Behind the chuck of a pipe-turning machine a live flange and slip ring turn in front of an earthed housing. A fixed guard has to surround them and keep dust out. Distances are forward from the housing's front plate, on which the guard stands, and from the spindle's axis.

- The flange has a hub of 240 mm diameter from 52 to 67 mm, and a 320 mm disc from 67 mm on. Keep 3 mm of air to both, and overlap the hub by at least 10 mm.
- Live screw heads sweep the space outside 131 mm radius, from 64 mm on.
- A tool of 245 mm diameter must pass through to face the plate after welding.
- A live brush holder enters from one side. It reaches from 16 to 40.1 mm forward and 45 mm above and below the axis. From 118.5 mm to the side outward its terminal reaches down to 70 mm below the axis. All of it needs 3 mm of air.
- Outside the guard a box with a screwed cover encloses the holder. It stands on the plate, reaches 47.6 mm forward and from 85 mm below to 66 mm above the axis, and is bored to 254 mm, to be welded to the guard's outside.
- 40 a year.

Together with the box, a short tube does the whole job. Its 246 mm bore leaves 3 mm of air round the 240 mm hub and lets the 245 mm tool through. At 64 mm long it ends 3 mm short of the disc and covers 12 mm of the hub. The two narrow gaps meet at a right angle, which makes a simple labyrinth against dust.

The outside is 254 mm, so the wall is 4 mm. That is enough for a guard that carries no load, and it stays 4 mm inside the path of the screw heads.

The window for the brush holder is 112 mm high and reaches from 12 to 44 mm forward, which leaves almost 4 mm of air before and behind the holder. Behind its front edge 20 mm of closed ring remains. At the window's lower edge the tube's outside lies 114 mm to the side, which leaves 4.5 mm to the terminal. The box covers the whole window, and keeps dust and hands out there. S235 tube is turned, the window is milled with 7 mm corners, and the guard is welded to the plate and painted.

CAD program (OpenSCAD, mm):

```openscad
// Nose.

$fn = 360;

EDGE = 1;  // lead-in chamfer
NOSE_D = 254;
NOSE_BORE = 246;
NOSE_L = 64;
WINDOW = [112, 32];
WINDOW_R = 7;
BRUSH_Z = 28;

// Tube about Z, from z = 0, with all four rims chamfered.
module turned_ring(d, bore, length, edge) {
    ro = d / 2;
    ri = bore / 2;
    rotate_extrude()
        polygon([
            [ri + edge, 0],
            [ro - edge, 0],
            [ro, edge],
            [ro, length - edge],
            [ro - edge, length],
            [ri + edge, length],
            [ri, length - edge],
            [ri, edge]
        ]);
}

module rounded_rectangle(size, r) {
    offset(r = r)
        square([size[0] - 2 * r, size[1] - 2 * r], center = true);
}

difference() {
    turned_ring(NOSE_D, NOSE_BORE, NOSE_L, EDGE);

    // the brushes reach in here
    translate([-NOSE_D, 0, BRUSH_Z])
        rotate([90, 0, 90])
            linear_extrude(height = NOSE_D)
                rounded_rectangle(WINDOW, WINDOW_R);
}
```
